Where a survey arm's wrist bends and swings, its 8 mm cable trunk has to get past the neck without being caught. We need a small support for it, two a year.

Take the crossing of the two axes as zero: the bend axis is y, the swing axis x, and the neck points along z. The trunk comes in along the bend axis from y = −60. It should cross the swing axis in front of the neck, because there the swing hardly moves it. The neck's root is 33 mm wide, reaches forward to x = 12 and swings up to 45° toward the trunk's side.

You may stand on the wrist cross, whose flat web faces forward at x = −23.5. It is free round y = −42, between the bearing lug, which ends at y = −50, and the neck's sweep. The trunk will be tied at the support. Expect only its own stiffness and a tug during fitting.

The trunk must be held in front of the neck, but the only footing is behind it. The post is therefore an arm that reaches 45 mm forward from the web, with an eye at its end.

The eye's centre is at x = 22, y = −27, z = −4. Its axis lies in the x–y plane and points back to the bend axis near y = −56, so the trunk runs straight from the pivot into it. The trunk's near side then stays about 6 mm in front of the neck's root. The arm lies lower than the eye, from z = −15 to −9, out of the neck's sweep.

The hole is 9 mm for the 8 mm trunk. The ring round it is 4 mm thick and 8 mm long, with rounded edges, since the trunk bends there at every swing.

A foot 3 mm thick takes two M3 screws 24 mm apart, one on each side of the arm. A slanted eye on a thin arm suits printing, so it is made in PA12 powder.

The model, in OpenSCAD:

```openscad
// Trunk post. Stands on the wrist cross's web; the trunk is tied in its eye.

$fn = 96;
eps = 0.01;

CLEARANCE = 3.4;  // M3, ISO 273 medium
GAP = 5;  // hub face above the seal ring
TRUNK = 8;  // diameter of the bundle at the cage
SWING_FACE = -18.5;

POST_BOLTS = [[-42, 5], [-42, -19]];  // y, z
GRIP = 3;  // what the bolts clamp
POST_EYE = [22, -27, -4];  // on the wrist cross: it sends the trunk across the swing's axis, beside the neck's sweep
EYE_WAY = atan2(4, 3);

web = SWING_FACE - GAP;


// Extrudes a (y, z) outline along x, from start to end.
module slab_x(start, end) {
    translate([start, 0, 0])
        rotate([90, 0, 90])
            linear_extrude(end - start)
                children();
}

// A rounded ring about z.
module trunk_eye(hole, length) {
    r = 1.8;
    rotate_extrude()
        translate([hole / 2, -length / 2])
            offset(r = r) offset(delta = -r)
                square([4, length]);
}

module foot() {
    slab_x(web, web + GRIP)
        hull()
            for (p = POST_BOLTS)
                translate(p) circle(r = 5);
}

// Square at the web, rounded under the eye.
module arm() {
    root = [[web, -47], [web, -37]];
    tip = [
        [POST_EYE.x - 4, POST_EYE.y + 4],
        [POST_EYE.x + 4, POST_EYE.y - 2]
    ];
    translate([0, 0, POST_EYE.z - 11])
        linear_extrude(6)
            hull() {
                offset(r = 2) offset(delta = -2)
                    polygon(concat(root, tip));
                polygon(concat(root, [[web + 1, -42]]));
            }
}

module clearance_holes() {
    slab_x(web - eps, web + GRIP + eps)
        for (p = POST_BOLTS)
            translate(p) circle(d = CLEARANCE);
}

difference() {
    union() {
        foot();
        arm();
        translate(POST_EYE)
            rotate([0, 90, EYE_WAY])
                trunk_eye(TRUNK + 1, 8);
    }
    clearance_holes();
}
```
